Please design the link that guides the trays of a cantilever tool box. Two work as a parallelogram at each tray end, eight per box, 320,000 a year.

Measured from the upper pivot, the lower one is 65 mm away. Both are 6 mm rivet shoulders, whose length will be made to suit your thickness. The link swings 74° beside a painted wall, held 1 mm off it by bosses. The lower pivot of the outer link lies 8.9 mm inside the box's side, and the upper pivot of the inner one lies 9 mm from the tray's edge; the ends must not show beyond either.

Snatching up the full box pulls a link with 170 N. Users also push the trays endways. The trays must stay level and run without binding, so links that work together may differ by no more than 0.2 mm between holes. The surface gets 0.06 mm of powder paint, and hands touch the edges.

Equal length matters more here than strength. I pierce both holes and cut the outline in one stroke of a compound die, so every link carries the same 65 mm; at this volume the die pays.

The shape is a flat strip of DC01, 16 mm wide with full round ends. The 8 mm end radius stays inside both the box's side and the tray's edge. With no left or right and no bend, any link fits any place.

At the eye the section is (16 − 6.4) x 2 = 19.2 mm², so 170 N gives only 9 MPa. The 2 mm thickness is there for the endways pushes, since sideways stiffness grows with its cube, and for a wider bearing on the shoulder.

Eyes are 6.4 mm, so that the paint does not close the running fit on a 6 mm shoulder. Tumbling takes off the burrs before coating, for the hands and for the paint.

CAD program (FreeCAD, mm):

```python
"""Link."""

import FreeCAD as App
import Part
from FreeCAD import Vector

LINK_L = 65
LINK_W = 16
LINK_T = 2
EYE_D = 6.4
LINK_HOLES = [(0, 0), (-LINK_L, 0)]  # upper, lower

r = LINK_W / 2
outline = Part.Wire([
    Part.LineSegment(Vector(-LINK_L, -r, 0), Vector(0, -r, 0)).toShape(),
    Part.Arc(Vector(0, -r, 0), Vector(r, 0, 0), Vector(0, r, 0)).toShape(),
    Part.LineSegment(Vector(0, r, 0), Vector(-LINK_L, r, 0)).toShape(),
    Part.Arc(Vector(-LINK_L, r, 0), Vector(-LINK_L - r, 0, 0), Vector(-LINK_L, -r, 0)).toShape(),
])
link = Part.Face(outline).extrude(Vector(0, 0, LINK_T))
eyes = [Part.makeCylinder(EYE_D / 2, LINK_T, Vector(x, y, 0)) for x, y in LINK_HOLES]

result = link.cut(eyes)
Part.show(result)
```
